On the robot's blank gripper, suction cups hang from crossbars. You have the crossbar. Take its middle as zero.

A clamp with a 30.2 mm bore grips it from −25 to +25 mm. Two cup holders, each 40 mm long with the same bore, are pinched on at ±150 mm today. For wider blanks they must slide out to ±300 mm, and off the end when a cup holder is changed.

Each cup can pull with 170 N if a blank sticks to the die's oil film. The gripper hangs at the very end of a long arm, so grams count. The ends need to be open for push-in plugs. Two crossbars go on each gripper, which makes 800 a year.

The clamps call for a smooth 30 mm outside over the whole length, so drawn tube needs only sawing.

With the holders at ±300 mm, a stuck cup pulls 275 mm from the middle clamp's edge: 170 N × 0.275 m = 47 N m. A 2 mm wall has a section modulus of 1,155 mm³, so the stress is about 40 MPa. That is low for 6061-T6, and the tube weighs only about 0.36 kg.

The length is 750 mm. The holders can then stand as far out as ±355 mm with their full 40 mm on the tube. There are no holes or stops, so a holder can be pinched anywhere and slid off at either end.

The model, in OpenSCAD:

```openscad
// Cross tube, along z from one sawn end at z = 0; its middle, the brief's zero, is at z = 375.

$fn = 96;

BAR_D = 30;
BAR_WALL = 2;
BAR_LENGTH = 750;

eps = 0.01;

module tube(d, wall, length) {
    difference() {
        cylinder(d = d, h = length);
        translate([0, 0, -eps])
            cylinder(d = d - 2 * wall, h = length + 2 * eps);
    }
}

tube(BAR_D, BAR_WALL, BAR_LENGTH);
```
